A 7 kg ball launcher hangs on the end of a table tennis table, and this part is what rests on the playing surface. It fixes to the flat front face of a hinge block, 90 mm wide, which has pilot holes for 2.9 mm tapping screws at x = ±37 mm, 10 and 19 mm above the surface. A moulding stub may stand slightly proud of that face, in the middle, 12 mm up. Two legs push up under the table, so in use the part bears down on the table's edge with about 140 N. While the launcher is being hung, its whole 70 N can rest on the part's far end. It must not mark or dent the top, and 4,000 are needed a year.

The part is a flange with a tongue, moulded in glass-filled nylon for stiffness. The flange, 88 x 24 x 3 mm, covers the four screws, and a shallow dimple clears the block's stub.

The tongue reaches 73 mm past the flange. It is 4 mm thick at the flange and, with its draft, 2.5 mm at the tip. The underside is flat but rises 0.8 mm toward the tip, so in use the load lies along the table's edge, across the tongue's 88 mm. Left plain, it would bend about 6 mm with 70 N at its tip: full width and thickness all along would give 70 x 73³ / (3 x 5,000 x 469) = 3.9 mm, and the narrowing outline and the draft add the rest. Five ribs on top, 19 mm high at the flange and fading out toward the tip, cut that to about 0.8 mm. The stress is about 3 MPa at the root and peaks at some 38 MPa in the crest of the middle rib, 16 mm from the tip; the filled nylon bears about 100 MPa when damp.

The outline narrows to a rounded tip, which leaves no corners to catch a hand. With 70 N on the tip while the launcher is being hung, a sharp, hard lower edge would dent or scratch the top. So the tongue's lower edge is rounded to 1 mm, and a sheet of non-marking rubber, 1 mm thick and cut to the plate's outline, is glued under flange and tongue, right out to the tip. The nylon ends 1 mm above the table's surface to leave room for the sheet, so the screws still meet the block's holes. The ribs taper in width as they run out, so the tongue draws from the mould along its length.

CAD program (FreeCAD, mm):

```python
"""Table plate."""

import math

import FreeCAD as App
import Part
from FreeCAD import Vector

DRAFT = 0.6
CLEAR = {2.2: 2.6, 2.9: 3.3, 4.2: 4.6}
DIMPLE = 0.6
BLOCK_FRONT = -23
LEG_TOP = -24
SHEET_T = 1  # non-marking rubber, glued under flange and tongue; it lies on the table
PLATE_SCREWS = [(s * 37, z) for s in (-1, 1) for z in (-5, -14)]
tan = lambda a: math.tan(math.radians(a))


def outline(corners):
    """A closed line through corners (point, radius)."""
    turns = []
    for k, (p, r) in enumerate(corners):
        a = (p - corners[k - 1][0]).normalize()
        b = (corners[(k + 1) % len(corners)][0] - p).normalize()
        half = a.getAngle(b) / 2
        reach = r * math.tan(half)
        mid = p + (b - a).normalize() * (r * (1 / math.cos(half) - 1))
        turns.append((p - a * reach, mid, p + b * reach, r))
    edges = []
    for (start, mid, end, r), after in zip(turns, turns[1:] + turns[:1]):
        if r:
            edges.append(Part.Arc(start, mid, end).toShape())
        edges.append(Part.LineSegment(end, after[0]).toShape())
    return Part.Wire(edges)


def rect(y, x0, x1, z0, z1, r=0):
    """An upright rectangle at y, with corner radius r."""
    return outline([(Vector(x, y, z), r) for x, z in ((x0, z0), (x1, z0), (x1, z1), (x0, z1))])


def drafted(x0, x1, z0, z1, a, b, r=0):
    """A rectangle at y = a, extruded to y = b with draft."""
    d = abs(b - a) * tan(DRAFT)
    far = rect(b, x0 + d, x1 - d, z0 + d, z1 - d, r - d if r else 0)
    return Part.makeLoft([rect(a, x0, x1, z0, z1, r), far], True, True)


def make_table_plate():
    """The ribbed tongue that lies on the table top. The table's surface is z = -24, the hinge block's face is y = -23, and the tongue points toward -y."""
    face, low = BLOCK_FRONT - 3, LEG_TOP + SHEET_T
    plate = drafted(-46, 46, low, low + 4, face + 1, face - 80)
    ribs = []
    for x in range(-26, 27, 13):
        near = rect(face + 1, x - 1.4, x + 1.4, low + 2, 0)
        far = rect(face - 66 + abs(x) * 0.9, x - 0.7, x + 0.7, low + 2, low + 5)
        ribs.append(Part.makeLoft([near, far], True, True))
    plate = plate.multiFuse(ribs).removeSplitter()

    corners = [(44, face + 2, 0), (42, face - 28, 30), (0, face - 88, 20), (-42, face - 28, 30), (-44, face + 2, 0)]
    shape = outline([(Vector(x, y, low - 1), r) for x, y, r in corners])
    plate = plate.common(Part.Face(shape).extrude(Vector(0, 0, 3 - low)))

    bottom = min(plate.Faces, key=lambda f: f.CenterOfMass.z)
    plate = plate.makeFillet(1, [e for e in bottom.Edges if e.CenterOfMass.y < face])  # the tongue's lower edge, so that it can't cut through the rubber

    plate = plate.fuse(drafted(-44, 44, low, 1, BLOCK_FRONT, face, 1.5))
    back = Vector(0, -1, 0)
    holes = [Part.makeCylinder(CLEAR[2.9] / 2, 5, Vector(x, BLOCK_FRONT + 1, z), back) for x, z in PLATE_SCREWS]
    holes.append(Part.makeCone(3, 3 - DIMPLE * tan(15), DIMPLE, Vector(0, BLOCK_FRONT, LEG_TOP / 2), back))
    return plate.cut(holes)


result = make_table_plate()
Part.show(result)
```
